A walking toy robot stops when its nose is pressed. This is the plunger that a finger or an obstacle meets, and that works the switch behind it.

Measure forward from the housing's seam. The housing guides it in a 15.9 mm bore from z = 7.5 to 13, and the bore's rear end is there to stop it from coming out. A coil spring, 11.6 mm outside, stands on the board behind and must be held at z = 14. The switch is on the axis, and its key is fully down at z = −3. Travel should be 2 mm. In front, the plunger should accept a kit peg, 7.86 mm in diameter and 3.7 long, so children can add a nose of their own. Most kit pegs have four crush ribs, which measure 8.0 mm across.

Pushes reach 9 N, sometimes off centre. The housing is clear, and this should match. 20,000 a year.

I make the plunger one turned shape in clear ABS (MABS). A 15.6 mm cylinder slides in the bore, and a 17.6 mm flange behind it rests on the bore's rear end. In front it narrows to a cone that ends at z = 26. The cone holds a 7.8 mm socket, 5.5 mm deep, for the kit peg. This socket decides the plastic: a peg's ribs are 0.2 mm wider than it is, and would craze polycarbonate. Clear ABS bears them, as the ABS of the kit's rods does.

From behind, a 12.1 mm recess takes the spring, which bears on a ledge at z = 14. The cylinder's skirt around it is 1.7 mm thick, and the spring cannot wander. The wall is not even: in front of the ledge it grows to 2.9 mm, and sink marks may show there.

A stem on the axis ends at z = −1, which gives the 2 mm of travel before the switch is fully down. At 3.2 mm in diameter and 20 mm long it would buckle only at about 60 N. The switch is also the end stop, so it takes the rest of any hard push; that needs a test.

The mould parts at the flange and opens along the axis without slides.

The part in build123d (millimetres):

```python
"""Nose button, in clear ABS (MABS), which bears a peg's crush ribs. The plunger: a cone with a socket in front, a flange, a seat for the spring and a stem to the switch."""

from build123d import *

HOLE_D = 7.8
BOARD_T = 1.6
NOSE_BUTTON_D, NOSE_TIP_D, NOSE_FLANGE, NOSE_CONE, NOSE_TRAVEL = 15.6, 10.6, (6, 7.5), (16, 26), 2
SENSOR_BOARD_Z = -9.6
TACT_H = 5
SPRING_D = 11.6
SPRING_SEAT = 14
NOSE_STEM_Z = SENSOR_BOARD_Z + BOARD_T + TACT_H + NOSE_TRAVEL

r, seat, floor = NOSE_BUTTON_D / 2, SPRING_D / 2 + 0.25, NOSE_CONE[1] - 5.5
with BuildPart() as button:
    with BuildSketch(Plane.XZ):
        Polygon((0, NOSE_STEM_Z), (1.6, NOSE_STEM_Z), (1.8, floor - 1.6), (seat - 1.4, floor - 1.6), (seat - 1.2, SPRING_SEAT), (seat, SPRING_SEAT), (seat + 0.1, NOSE_FLANGE[0]), (r + 1, NOSE_FLANGE[0]), (r + 1, NOSE_FLANGE[1]),
                (r, NOSE_FLANGE[1]), (r - 0.08, NOSE_CONE[0]), (NOSE_TIP_D / 2, NOSE_CONE[1]), (HOLE_D / 2, NOSE_CONE[1]), (HOLE_D / 2 - 0.06, floor), (0, floor), align=None)
    revolve(axis=Axis.Z)

result = button.part
```
